- Closes the 9 mm spanner gap round a robot joint's coupling, so that a rubber band can lie over it.
- Datum: the coupling's fixed face, on the joint's axis.
- On that face: ten M6 hexagon screws on a 126 mm circle, with Ø12 washers 1.6 mm thick; the heads end 5.6 mm up.
- The opposite face, 9 mm up, turns at up to 30 rpm.
- The band is 1.5 mm thick, with an inside of Ø148 when unstretched. It must not stand out beyond the Ø152 rim beside it.
- The ring goes on after the screws are tight, with the joint already assembled, and comes off for service.
- Dust and splashes; 2,000 a year.

The joint is already closed when this ring goes on, so it can't be a full hoop. It is split by a 1.5 mm slot and springs open over the coupling. Acetal bends without cracking and slides well if the turning face touches it. The shape is the same all round and 2,000 are needed a year, so it is moulded.

The section is an L, 1.4 mm thick. The foot lies on the fixed face and reaches in to radius 68.9, 0.1 mm less than the outside of the washers. The stretched band therefore pulls the ring tight on to them, and it needs no screws of its own.

The wall stands 8.7 mm high and leaves 0.3 mm to the turning face. At Ø148.6 it stretches the band slightly and keeps it inside the rim. The walls have 0.6° of draft.

CAD program (CadQuery, mm):

```python
"""Large sliding ring. Split, so that it opens over the coupling once the screws are tight; the band draws it on to their washers."""

from math import radians, tan
import cadquery as cq

WASHER = {3: (6, 0.5), 5: (10, 1), 6: (12, 1.6)}  # ISO 10673, hard, captive under the hexagon heads: 160 MPa on the keyholes' edges
DRAFT = 1.5
SLOPE = tan(radians(DRAFT))

pcd = 126
bolt = 6

SLIDING_RING = 1.4
RING_GRIP = 0.1
BAND_THICK = 1.2

d = 156
gap = 9  # spanner gap, under the band
band = 151


def rib(r0, r1, width, z0, z1):
    """A radial rib that is width wide at its top, z1, and has draft down to z0."""
    foot = width / 2 + (z1 - z0) * SLOPE
    return (
        cq.Workplane("YZ")
        .workplane(offset=r0)
        .polyline([(-foot, z0), (foot, z0), (width / 2, z1), (-width / 2, z1)])
        .close()
        .extrude(r1 - r0)
    )


r, height = band / 2 - BAND_THICK, gap - 0.3
lean, heads = height * tan(radians(0.6)), (pcd + WASHER[bolt][0]) / 2 - RING_GRIP

slider = (
    cq.Workplane("XZ")
    .polyline([
        (heads, 0),
        (r, 0),
        (r - lean, height),
        (r - SLIDING_RING + lean, height),
        (r - SLIDING_RING, SLIDING_RING),
        (heads, SLIDING_RING),
    ])
    .close()
    .revolve(360, (0, 0, 0), (0, 1, 0))
)
split = rib(0, d / 2, 1.5, 0, height).rotate((0, 0, 0), (1, 0, 0), 180).translate((0, 0, height))

result = slider.cut(split)
```
